A spacer ring is needed between the output bearing and the gear ring of a robot's largest joint. It carries the bearing's tilt load back into the bolted stack.

Datum: the bearing's rear face z = 0, on the joint's axis.

- Bearing below and gear ring above, at z = 50. Each has a 153.95 mm pilot that reaches 3 mm into this part.
- The gear's flexing cup, 147 mm across, turns inside in grease.
- The stack slides into a 180 mm housing bore.
- 24 M6 bolts, 14 kN each, pass through on a 167 mm circle, the first at 7.5°.
- For lining up during assembly, the bearing has a 4.2 mm hole on that circle at 90°, and the gear ring one at 180°.
- Tilt: 1,850 N m.
- Yearly need: 800.

Since the bolts squeeze this ring all the time, the question is whether aluminium stands the pressure. The bolts press with 24 × 14 = 336 kN on about 5,400 mm² of ring, or 62 MPa, well within 6061-T6. The tilt changes that by 1,850,000 / 211,000 = 8.8 MPa, so the faces never open. In steel the ring would weigh about 2.1 kg; in aluminium it is about 0.7, which matters in an arm.

It is turned from thick-walled tube, which saves boring out the middle. The 154 mm bore fits both pilots and leaves 3.5 mm round the turning cup. The outside is 178 mm, 1 mm clear of the housing all round, so that only the bearing locates there and the stack slides in freely.

Each face has one reamed hole for a 4 mm dowel that stands 5 mm out. The two lie at different angles, between bolts, and bring all 24 holes into line.

The model, in CadQuery:

```python
"""Large gear sleeve. Here z = 0 is the joint's output face; the bearing's rear face, the brief's datum, lies at z = 36."""

import cadquery as cq

CLEARANCE = {3: 3.4, 4: 4.5, 5: 5.5, 6: 6.6, 8: 9, 10: 11, 12: 13.5, 14: 15.5, 20: 22}
TIGHT = 0.03
EDGE = 0.5  # lead-in on every turned edge
STACK_DOWEL = 4
SLEEVE_DOWEL_L = 12
SLEEVE_DOWEL_OUT = 5

seat = 180
bolts = (6, 130, 24, 167)  # thread, length, count, circle
race = (8, 28)  # two-row angular contact roller bearing: its z, width
gear = (75, 25)  # strain wave set: length, ring width
sleeve_bore = 154

race_top = race[0] + race[1]
gear_top = race_top + gear[0]
ring_z = gear_top - gear[1]

sleeve = (
    cq.Workplane("XY", origin=(0, 0, race_top))
    .circle((seat - 2) / 2)
    .circle(sleeve_bore / 2)
    .extrude(ring_z - race_top)
    .faces("<Z or >Z")
    .edges()
    .chamfer(EDGE)
)

# A ring of screws whose heads look toward the output.
bolt_holes = (
    cq.Workplane("XY", origin=(0, 0, race_top - 1))
    .polarArray(bolts[3] / 2, 180 / bolts[2], 360, bolts[2])
    .circle(CLEARANCE[bolts[0]] / 2)
    .extrude(ring_z - race_top + 2)
)

# A dowel's place in the ring of bolts: at 90 and 180 in the two faces of the sleeve.
d = STACK_DOWEL - TIGHT
depth = SLEEVE_DOWEL_L - SLEEVE_DOWEL_OUT + 0.3 * d + 1.5
reamed = (
    cq.Workplane("XZ")
    .polyline([(0, 1), (d / 2, 1), (d / 2, 0.3 * d - depth), (0, -depth)])
    .close()
    .revolve(360, (0, 0), (0, 1))
)
lower_dowel = reamed.rotate((0, 0, 0), (1, 0, 0), 180).translate((0, bolts[3] / 2, race_top))
upper_dowel = reamed.translate((-bolts[3] / 2, 0, ring_z))

result = sleeve.cut(bolt_holes).cut(lower_dowel).cut(upper_dowel)
```
